- Lifts one corner of a 79 g quadcopter, turning anticlockwise as seen from above.
- Lift: 20 g at 14,700 rpm in hover, 35 g at 20,000 rpm. The motor gives 2.1 mN·m at most.
- Datum: the motor's front face and shaft axis; mm.
- Shaft: plain, 1.0 across, ends at height 5. Round it a fixed nose, 3 across, reaches 0.5.
- A fixed cap round the motor, 14.2 across, reaches height 2.1 and has a 6 mm hole for the hub.
- The craft's body reaches height 3 near the tips' path.
- A guard stands at radius 43.1, and the next propeller's shaft is 88 away.
- Owners replace it by hand, without tools.
- 100,000 a year.

Twisted, thin blades at 100,000 a year mean a moulding. PA6 bends in a crash where a brittle plastic would snap.

A large disc needs less power, so the two blades span 70 mm; that leaves 8 to the guard and 18 to the neighbour. They are widest, 8.6, at radius 16. Pitch falls from 17° at the hub to 12° at the tip, because the tip moves faster. They are about 0.8 thick in the middle and 0.3 at the edges.

At 20,000 rpm a 0.16 g blade pulls with about 13 N; over 3.4 mm² at the hub that is 4 MPa.

The bore is a hexagon 0.95 across flats, so six flats grip the shaft and the corners stay clear of it. It is blind and 3.8 deep: the shaft's end stops the hub at height 1.2, 0.7 above the motor's nose. The stem, 4.2 across, turns freely in the cap's hole.

The model, in CadQuery:

```python
"""Propeller A. Turns anticlockwise, seen from above. The motor's front face is at z = 25.4."""

import math
import cadquery as cq

PLAY = 0.1
LEAD_IN = 0.3
MOTOR_TOP = 25.4
SHAFT_OUT = 5
BLADE = [(1, 3.7, 17, 1.2), (6, 6.6, 16, 1.1), (11, 8.2, 15, 1.0), (16, 8.6, 14, 1.0), (21, 8.2, 13, 1.0), (26, 7.2, 12, 1.0), (31, 5.7, 12, 0.95), (35.2, 3.9, 12, 0.95)]
TIP_R = 3.2
BLADE_Z, BLADE_EDGE, CAMBER = 32.3, 0.3, 0.02  # the edges keep a land
HUB_D, STEM_D, HUB_BOTTOM, HUB_TOP, HUB_CROWN, HUB_EYE, HUB_BORE = 4.7, 4.2, 26.6, 35.6, 2.8, 1.3, 0.95  # the bore's size is across six crush flats


def blade_section(radius, chord, pitch, thick):
    rise, half = chord / 2 * math.tan(math.radians(pitch)), chord / 2
    return (
        cq.Workplane("YZ", origin=(radius, 0, BLADE_Z))
        .moveTo(half, rise + BLADE_EDGE / 2)
        .threePointArc((0, CAMBER * chord + thick / 2), (-half, -rise + BLADE_EDGE / 2))
        .lineTo(-half, -rise - BLADE_EDGE / 2)
        .threePointArc((0, CAMBER * chord - thick / 2 + 0.2), (half, rise - BLADE_EDGE / 2))
        .close()
        .val()
    )


# rounded tip
tip = cq.Workplane("XY", origin=(BLADE[-1][0] - TIP_R, 0, HUB_BOTTOM))
tip_waste = (
    tip.rect(2 * TIP_R, 4 * TIP_R, centered=(False, True))
    .extrude(HUB_TOP - HUB_BOTTOM)
    .cut(tip.circle(TIP_R - PLAY).extrude(HUB_TOP - HUB_BOTTOM))
)
blade = cq.Workplane(obj=cq.Solid.makeLoft([blade_section(*row) for row in BLADE])).cut(tip_waste)

hub = (
    cq.Workplane("YZ")
    .polyline([
        (HUB_EYE / 2, HUB_TOP),
        (HUB_EYE / 2, HUB_TOP - 2 * HUB_EYE),
        (0, HUB_TOP - 2 * HUB_EYE),
        (0, HUB_BOTTOM + HUB_BORE / 2 + LEAD_IN),
        (HUB_BORE / 2 + LEAD_IN, HUB_BOTTOM),
        (STEM_D / 2 - 0.05, HUB_BOTTOM),
        (STEM_D / 2, BLADE_Z - 1.9),
        (HUB_D / 2 - 0.02, BLADE_Z - 1.2),
        (HUB_D / 2, BLADE_Z),
    ])
    .lineTo(HUB_D / 2 - 0.05, HUB_TOP - 1.5)
    .tangentArcPoint((HUB_CROWN / 2, HUB_TOP), relative=False)
    .close()
    .revolve(360, (0, 0), (0, 1))
)

# blind, so that the shaft's end stops the hub clear of the motor
bore = (
    cq.Workplane("XY", origin=(0, 0, HUB_BOTTOM))
    .polygon(6, HUB_BORE / math.cos(math.pi / 6))
    .extrude(MOTOR_TOP + SHAFT_OUT - HUB_BOTTOM)
)

propeller = hub.union(blade).union(blade.rotate((0, 0, 0), (0, 0, 1), 180)).cut(bore)

result = propeller
```
